This piece carries a camera head and turns with it about an upright axis, over a fixed gear. Measure from that axis, seen from the front, and from the fixed plate under the gear.

The gear's rim is 79 mm across and 10 mm high, with teeth from 5 to 10 mm. Its neck, 32 mm across, rises to 17 mm. There the turning bearing ring, 17 mm bore and 19.9 mm outside, is flush with it, and an axle of 17 mm with an M5 thread stands up to 20 mm.

A gearmotor stands upright 42 mm right and 16 mm ahead: pilot 14 mm, three M2 on a 19 mm circle, 13.2 mm pinion with teeth 7 to 12 mm below its face. Two bearing blocks, 6 mm thick, stand 30 to 36 mm ahead (34 mm wide) and 38 to 44 mm behind (from 30 mm left to 17 mm right). A wiring box stands 29 to 75 mm right, 0 to 26 mm behind. A 4 mm stop pin hangs into the gear's groove, 30 mm left. A 10 mm shaft runs through both blocks with its axis at 30 mm, and a 55 mm gear on it turns 1 mm behind the rear block. A fixed home switch, 41 mm left and 10 mm behind, looks up past the gear for this piece's rear left corner. A hand presses 100 N, 99 mm ahead. Two a year.

The pinion fixes the level: its teeth must lie at 5 to 10 mm, so the motor's face is at 17 mm. A 6 mm plate with its top there has its underside at 11 mm, 1 mm clear of the gear.

The gear's neck also reaches 17 mm, so it would cut right through the plate. I raise a hub over it, 44 mm across and up to 24 mm, 1 mm under the shaft. The recess inside is 35.5 mm wide, which leaves 1.75 mm round the neck, under a 6 mm roof. A boss of 19.5 mm comes down 1 mm and touches only the turning ring. The axle enters a 17 mm bore, and a countersunk M5 draws the joint tight against the hand's 10 N m.

All this is milled from one block of 6061. The outline runs straight between blocks, motor and wiring box, which overhangs on the right. Its rear left corner comes over the home switch after a turn of about 21 degrees. Dowels locate both blocks, the 14 mm pilot bore lets the pinion through, and the stop pin is pressed in.

The part in build123d (millimetres):

```python
"""Platform."""

import math
from build123d import *

PLATE = 6
LEAD_IN, RELIEF = 0.3, 1
CLEARANCE_OF = {2: 2.2, 2.5: 2.9, 3: 3.4, 4: 4.5, 5: 5.5}
SUNK_HEAD = 2.24  # ISO 10642, times the thread
DOWEL_D, DOWEL_L = 3, 8
LIGHT_STOP_D = 4
TIGHT = 0.02
PAN_BEARING = (17, 26, 5, 28, 1)  # F6803
MODULE = 0.6
PINION_TEETH = 20
PAN_TEETH = 130
GEARMOTOR_PILOT = 14
GEARMOTOR_BOLT_R = 9.5
X, Y, Z = Vector(1, 0, 0), Vector(0, 1, 0), Vector(0, 0, 1)


def spots(normal, points):
    """Places on a face, each with its z pointing out of the face."""
    across = Y if abs(normal.X) > 0.99 else X
    return [Plane(point, x_dir=across, z_dir=normal).location for point in points]


def bolt_circle(place, radius, count, start=0):
    return [place * Pos(*polar(radius, start + 360 * k / count)) for k in range(count)]


def deeper(places, depth):
    return [place * Pos(0, 0, -depth) for place in places]


def opposite(places, depth=0):
    """The same holes, seen from the face that lies so much deeper."""
    return [place * Rot(180, 0, 0) for place in deeper(places, depth)]


def polar(radius, angle, centre=(0, 0)):
    return centre[0] + radius * math.cos(math.radians(angle)), centre[1] + radius * math.sin(math.radians(angle))


def pitch_radius(teeth):
    return MODULE * teeth / 2


def centre_distance(teeth):
    return pitch_radius(teeth) + pitch_radius(PINION_TEETH)


MOTOR_BOSS_R = 15
PAN_GEAR_TOP = 10
PAN_SPIGOT_L = 3
PAN_SHOULDER = 19.5
PLATFORM_UNDER = PAN_GEAR_TOP + 1
PLATFORM_TOP = PLATFORM_UNDER + PLATE
PAN_NECK_TOP = PLATFORM_TOP  # the gear's neck rises into the platform's hub, and sets the two ball rows 15 apart
PLATFORM_HUB_D = 44
PLATFORM_HUB_TOP = 24
PLATFORM_RECESS = 35.5
AXLE_SEAT = 3.5
PAN_SEATS = spots(-Z, [(0, 0, -PAN_SPIGOT_L)]) + spots(Z, [(0, 0, PAN_NECK_TOP)])
AXLE_SCREW = [Pos(0, 0, PLATFORM_HUB_TOP)]
PAN_STOP_R = 30
PAN_STOP_PIN = spots(-Z, [(-PAN_STOP_R, 0, PLATFORM_UNDER)])
PAN_MESH = -21
PAN_MOTOR_AT = polar(centre_distance(PAN_TEETH), PAN_MESH)
PAN_MOTOR = spots(-Z, [(*PAN_MOTOR_AT, PLATFORM_TOP)])[0] * Rot(0, 0, -PAN_MESH)
FRONT_BLOCK_Y = -36
REAR_BLOCK_Y = 38
BLOCK_HALF = 17
PLATFORM_LEFT, PLATFORM_RIGHT, PLATFORM_CORNER = -35, 54, 5
BLOCK_SCREWS = {y: spots(-Z, [(s * 13.5, y + PLATE / 2, PLATFORM_UNDER) for s in (-1, 1)]) for y in (FRONT_BLOCK_Y, REAR_BLOCK_Y)}
BLOCK_DOWELS = {y: spots(Z, [(s * 8, y + PLATE / 2, PLATFORM_TOP) for s in (-1, 1)]) for y in (FRONT_BLOCK_Y, REAR_BLOCK_Y)}
JUNCTION_X = 52
JUNCTION_SCREWS = spots(-Z, [(JUNCTION_X + x, 11, PLATFORM_UNDER) for x in (-16, -4)])
UP, DOWN = (Align.CENTER, Align.CENTER, Align.MIN), (Align.CENTER, Align.CENTER, Align.MAX)


def drilled(places, d, depth, point=False):
    with Locations(*places):
        Cylinder(d / 2, depth, align=DOWN, mode=Mode.SUBTRACT)
    if point:
        with Locations(*deeper(places, depth)):
            Cone(0, d / 2, 0.3 * d, align=DOWN, mode=Mode.SUBTRACT)


def countersunk(places, d, mouth):
    with Locations(*places):
        Cone(d / 2, mouth / 2, (mouth - d) / 2, align=DOWN, mode=Mode.SUBTRACT)


def clearance_holes(places, thread, depth, sunk=False):
    drilled(places, CLEARANCE_OF[thread], depth)
    if sunk:
        countersunk(places, CLEARANCE_OF[thread], SUNK_HEAD * thread)


def dowel_holes(places, depth=DOWEL_L / 2 + 0.5, blind=True, tight=False, d=DOWEL_D):
    pilot_bore(places, d - TIGHT * tight, depth)
    if blind:
        drilled(places, d - 0.2, depth + 0.6, point=True)


def pilot_bore(places, d, depth):
    drilled(places, d, depth)
    countersunk(places, d, d + 2 * LEAD_IN)


def gearmotor_screws(motor):
    return bolt_circle(motor * Pos(0, 0, PLATE), GEARMOTOR_BOLT_R, 3)


def gearmotor_seat(motor):
    """Pilot and screw holes of a 22 mm planetary gearhead."""
    pilot_bore(opposite([motor]), GEARMOTOR_PILOT, PLATE)
    clearance_holes(gearmotor_screws(motor), 2, PLATE)
    drilled(gearmotor_screws(motor), 4.2, 2)


def tangent_hull(*circles):
    """The face that a band round (x, y, radius) circles of a sketch encloses; they are given anticlockwise, a corner with radius 0."""
    lines = []
    for a, b in zip(circles, circles[1:] + circles[:1]):
        way = math.atan2(b[1] - a[1], b[0] - a[0]) - math.acos((a[2] - b[2]) / math.dist(a[:2], b[:2]))
        lines.append([Vector(*polar(c[2], math.degrees(way), c[:2])) for c in (a, b)])
    edges = []
    for (start, end), (following, _), circle in zip(lines, lines[1:] + lines[:1], circles[1:] + circles[:1]):
        edges.append(Edge.make_line(start, end))
        if circle[2]:
            edges.append(Edge.make_tangent_arc(end, end - start, following))
    return Face(Wire(edges))


r, rear = PLATFORM_CORNER, REAR_BLOCK_Y + PLATE
outline = tangent_hull((-BLOCK_HALF, FRONT_BLOCK_Y + r, r), (BLOCK_HALF, FRONT_BLOCK_Y + r, r), (*PAN_MOTOR_AT, MOTOR_BOSS_R - 1), (PLATFORM_RIGHT - r, 3 * r, r),
                       (BLOCK_HALF, rear - r, r), (PLATFORM_LEFT + r, rear - r, r), (PLATFORM_LEFT + r, -2 * r, r))
with BuildPart() as platform:
    extrude(Plane.XY.offset(PLATFORM_UNDER) * outline, PLATE, dir=Z)
    with Locations((0, 0, PLATFORM_TOP)):
        Cylinder(PLATFORM_HUB_D / 2, PLATFORM_HUB_TOP - PLATFORM_TOP, align=UP)
    drilled(spots(-Z, [(0, 0, PLATFORM_UNDER)]), PLATFORM_RECESS, PAN_NECK_TOP + RELIEF - PLATFORM_UNDER)
    with Locations((0, 0, PAN_NECK_TOP)):
        Cylinder(PAN_SHOULDER / 2, RELIEF, align=UP)
    pilot_bore(opposite(PAN_SEATS[1:]), PAN_BEARING[0], AXLE_SEAT)
    clearance_holes(AXLE_SCREW, 5, PLATE, sunk=True)
    gearmotor_seat(PAN_MOTOR)
    for y in BLOCK_SCREWS:
        clearance_holes(BLOCK_SCREWS[y], 3, PLATE, sunk=True)
        dowel_holes(BLOCK_DOWELS[y], PLATE, blind=False, tight=True)
    clearance_holes(JUNCTION_SCREWS, 3, PLATE, sunk=True)
    dowel_holes(PAN_STOP_PIN, PLATE, blind=False, tight=True, d=LIGHT_STOP_D)

result = platform.part
```
